Your part closes a solvent filter and brings the liquid in. It screws into a housing and presses on a PEEK ring; 10,000 a year.

Zero is the ring's face when clamped. Behind it, towards the inlet, the housing has a 13 mm relief up to 1.39 mm, then a 1/2-20 UNF female thread to its mouth at 5.74 mm, which has a 0.15 mm chamfer. You may reach back 20 mm. Ahead of zero, a steel rim 6.0 to 6.9 mm across lies at 0.11 mm, and the housing narrows to 9 mm at 0.46 mm.

The ring is 5.82 mm outside. Inside it a 4.0 mm frit stands 0.04 mm back past zero, or 0.15 mm if the nut is forced. Don't touch the frit, and spread the flow over it.

The inlet takes a 10-32 UNF coned fitting: 40° cone, 1.65 mm pilot, ferrule 3 mm or longer, 1/16 in tube standing 2.3 mm out of it.

Closing takes 3.5 N m with a 5/8 in wrench, and abuse 10 N m. The thread sees 2.8 kN at 420 bar. The liquids are water, methanol, acetonitrile and ethanol.

Strain-hardened 316L suits the solvents and the load. The thread runs in the same steel and may gall, so repeated use must be tested. The nut is turned from 5/8 in hexagon bar, so the 4.7 mm head needs no milled flats, and is then electropolished. Shank, thread and nose are cut in one holding, to keep the sealing face square to the thread.

The flat nose is 10.9 mm across, small enough to enter the female thread. Its chamfer ends 1.1 mm back, inside the relief, so 3.3 turns of full thread engage. At 2.8 kN the flanks see about 33 MPa. The 9.5 mm shank leaves 3.76 mm under the head, so all the clamp force reaches the ring.

A 4.4 mm bore clears the frit by 0.2 mm a side, and its conical floor spreads the flow. At 1.8 mm deep it shortens the 0.5 mm passage to about 1.6 mm, but it holds 31 µL with its cone. Port, passage, cone and bore add up to the 14.2 mm length.

The part in FreeCAD (millimetres):

```python
"""Inlet nut, from its inlet face at z = 0 to its nose at z = NUT_L, which is the brief's zero."""

import math

import FreeCAD as App
import Part
from FreeCAD import Vector

HEX_FLATS = 15.875
HEX_CORNERS = HEX_FLATS / math.cos(math.radians(30))
HEX_FACE_D = 15.7
HEX_CHAMFER_ANGLE = 30
THREAD_D = 12.7
PORT_D = 4.83
PORT_THREAD_L = 5.2
PORT_DRILL_D = 4.1
PORT_DRILL_L = 6.4  # the tap's lead ends here
CONE_D = 2.7  # leaves a ferrule of 3 mm its 3/4 turn of swaging
CONE_ANGLE = 40  # included, within 1 degree, Ra 0.8
PILOT_D = 1.65
CONE_END = PORT_DRILL_L + (CONE_D - PILOT_D) / 2 / math.tan(math.radians(CONE_ANGLE / 2))
PORT_L = 10.1  # to the floor that the tube butts on
PASSAGE_D = 0.5
HEAD_L = 4.7
SHANK_L = 9.5
NUT_L = HEAD_L + SHANK_L
SHANK_FILLET = 0.3  # the tool leaves no sharp root
NOSE_D = 10.9
NOSE_CHAMFER = 1.1
NOSE_BORE_D = 4.4
NOSE_BORE_L = 1.8
DRILL_POINT = 140  # the cone that spreads the flow
POINT_SLOPE = 1 / math.tan(math.radians(DRILL_POINT / 2))


def turned(*points):
    """Round feature, from the (diameter, z) points of its half section."""
    outline = [Vector(d / 2, 0, z) for d, z in points]
    half = Part.Face(Part.makePolygon(outline + outline[:1]))
    return half.revolve(Vector(0, 0, 0), Vector(0, 0, 1), 360)


def drilled(d, top, depth):
    """Hole that ends in the drill's point."""
    return turned((0, top), (d, top), (d, top - depth), (0, top - depth - d / 2 * POINT_SLOPE))


def port():
    """Thread, room for the tap, ferrule cone and tube pilot, from the face at z = 0."""
    return turned((0, 0), (PORT_D, 0), (PORT_D, PORT_THREAD_L), (PORT_DRILL_D, PORT_THREAD_L),
                  (PORT_DRILL_D, PORT_DRILL_L), (CONE_D, PORT_DRILL_L), (PILOT_D, CONE_END),
                  (PILOT_D, PORT_L), (0, PORT_L))


def hexagon(length):
    """Hexagon bar, chamfered at both ends."""
    corners = [Vector(HEX_CORNERS / 2 * math.cos(math.radians(60 * i)),
                      HEX_CORNERS / 2 * math.sin(math.radians(60 * i)), 0) for i in range(6)]
    bar = Part.Face(Part.makePolygon(corners + corners[:1])).extrude(Vector(0, 0, length))
    # The two chamfer cones meet at mid-length, outside the bar
    middle_d = HEX_FACE_D + length / math.tan(math.radians(HEX_CHAMFER_ANGLE))
    return bar.common(turned((0, 0), (HEX_FACE_D, 0), (middle_d, length / 2), (HEX_FACE_D, length), (0, length)))


# Threaded shank; its flat nose seals on the PEEK ring
shank = turned((0, HEAD_L), (THREAD_D, HEAD_L), (THREAD_D, NUT_L - NOSE_CHAMFER), (NOSE_D, NUT_L), (0, NUT_L))
nut = hexagon(HEAD_L).fuse(shank).removeSplitter()
shank_root = [e for e in nut.Edges
              if isinstance(e.Curve, Part.Circle)
              and abs(e.Curve.Radius - THREAD_D / 2) < 1e-4
              and abs(e.CenterOfMass.z - HEAD_L) < 1e-4]
nut = nut.makeFillet(SHANK_FILLET, shank_root)
# Bore that spreads the flow over the frit
nut = nut.cut(drilled(NOSE_BORE_D, NUT_L, NOSE_BORE_L))
# Inlet port and passage
nut = nut.cut(port())
nut = nut.cut(Part.makeCylinder(PASSAGE_D / 2, NUT_L))

result = nut
Part.show(result)
```
